At each end of our measuring machine's stone table, a bracket carries the end gear of the long axis. Datum is the top middle of the guideway at the stone's end face; x right, z up, mm.

It bolts to M8 inserts at (−150, −40) and (0, −45). It holds an M20 × 1.5 shock absorber at (−85, 30), two posts with M12 ends at (−45, −25) and (90, −25), and a guard's M4 screws at (140, −8) and (140, −44). A pulley plate bolts against its right end, x = 158, with M8 screws at z = −30 and −60; a 6 mm pin at −45 takes a tensioning screw.

The belt pulls up to 1,400 N toward the stone at x = 142, where the stone ends at x = 52. The absorber pushes away with 1.3 kN. A cover band passes at z = 52. We need 400 a year, for both ends, used indoors.

Everything bolts to one plane or to one end face, so a flat plate does it: 6061-T6, milled and anodised, 323 × 70 × 20 mm with one ear.

The belt presses the plate onto the stone but acts 90 mm beyond its edge. That gives 1,400 × 90 = 126 N m, and over a 70 × 20 section 27 MPa. The ear carries the absorber. It is 40 wide and ends at z = 46, 6 mm under the band. At its root the push gives 1,300 × 32 / 2,667 mm³ = 16 MPa.

The 20 mm thickness also leaves room for M8 threads in the right end face, 16 deep, with the reamed pin hole between them. The threads for absorber, posts and guard run right through, so they can be entered from either face and one part serves both ends of the table.

The model, in CadQuery:

```python
"""End bracket. x and z run from the brief's datum; y = 0 is the middle of the plate's thickness, 10 mm out from the stone's end face."""

import cadquery as cq

BOTH = (-1, 1)
Y_DAMPER_D = 20
NOSE_SCREWS = [(-45, -25), (90, -25)]
BRACKET_T, BRACKET_X, BRACKET_Z, BRACKET_BOLTS = 20, (-165, 158), (-72, -2), [(-150, -40), (0, -45)]
Y_DAMPER_AT, DAMPER_EAR, PLATE_SCREW_ZS = (-85, 30), (20, 16), (-30, -60)
PULLEY_GUARD_Z = -26
PULLEY_GUARD_SCREWS = (140, 18)
STAY_THREAD = (12, 18)
JACK_DOWEL = (6, 20)
PITCH = {8: 1.25}
CLEARANCE = {8: 9}
TAP_DRILL = {8: 6.8}

BRACKET_EAR = [
    (Y_DAMPER_AT[0] + s * DAMPER_EAR[0], z)
    for s, z in (
        (1, BRACKET_Z[1]),
        (1, Y_DAMPER_AT[1] + DAMPER_EAR[1]),
        (-1, Y_DAMPER_AT[1] + DAMPER_EAR[1]),
        (-1, BRACKET_Z[1]),
    )
]
BRACKET_OUTLINE = [
    (BRACKET_X[0], BRACKET_Z[0]),
    (BRACKET_X[1], BRACKET_Z[0]),
    (BRACKET_X[1], BRACKET_Z[1]),
    *BRACKET_EAR,
    (BRACKET_X[0], BRACKET_Z[1]),
]


def make_end_bracket():
    front = cq.Workplane("XZ", origin=(0, -BRACKET_T / 2, 0))
    end = cq.Workplane("YZ", origin=(BRACKET_X[1], 0, 0))
    guard_screws = [(PULLEY_GUARD_SCREWS[0], PULLEY_GUARD_Z + s * PULLEY_GUARD_SCREWS[1]) for s in BOTH]
    plate_screws = [(0, z) for z in PLATE_SCREW_ZS]
    dowel = [(0, sum(PLATE_SCREW_ZS) / 2)]

    # plate with the damper's ear
    part = (
        cq.Workplane("XZ")
        .polyline(BRACKET_OUTLINE)
        .close()
        .extrude(BRACKET_T / 2, both=True)
        .edges("|Y and (not (<X or >X))")
        .fillet(10)
        .edges("|Y and (<X or >X)")
        .fillet(3)
    )

    # holes through the thickness
    part = (
        part.copyWorkplane(front)
        .pushPoints(BRACKET_BOLTS)
        .hole(CLEARANCE[8])
        .pushPoints(NOSE_SCREWS)
        .hole(STAY_THREAD[0])
        .pushPoints([Y_DAMPER_AT])
        .hole(Y_DAMPER_D)
        .pushPoints(guard_screws)
        .hole(4)
    )

    # blind threads and dowel seat in the end; the drill goes on under each
    return (
        part.copyWorkplane(end)
        .pushPoints(plate_screws)
        .hole(8, 16)
        .pushPoints(plate_screws)
        .hole(TAP_DRILL[8], 16 + 3 * PITCH[8])
        .pushPoints(dowel)
        .hole(JACK_DOWEL[0], JACK_DOWEL[1] / 2)
        .pushPoints(dowel)
        .hole(JACK_DOWEL[0] - 0.2, JACK_DOWEL[1] / 2 + 1)
    )


result = make_end_bracket()
```
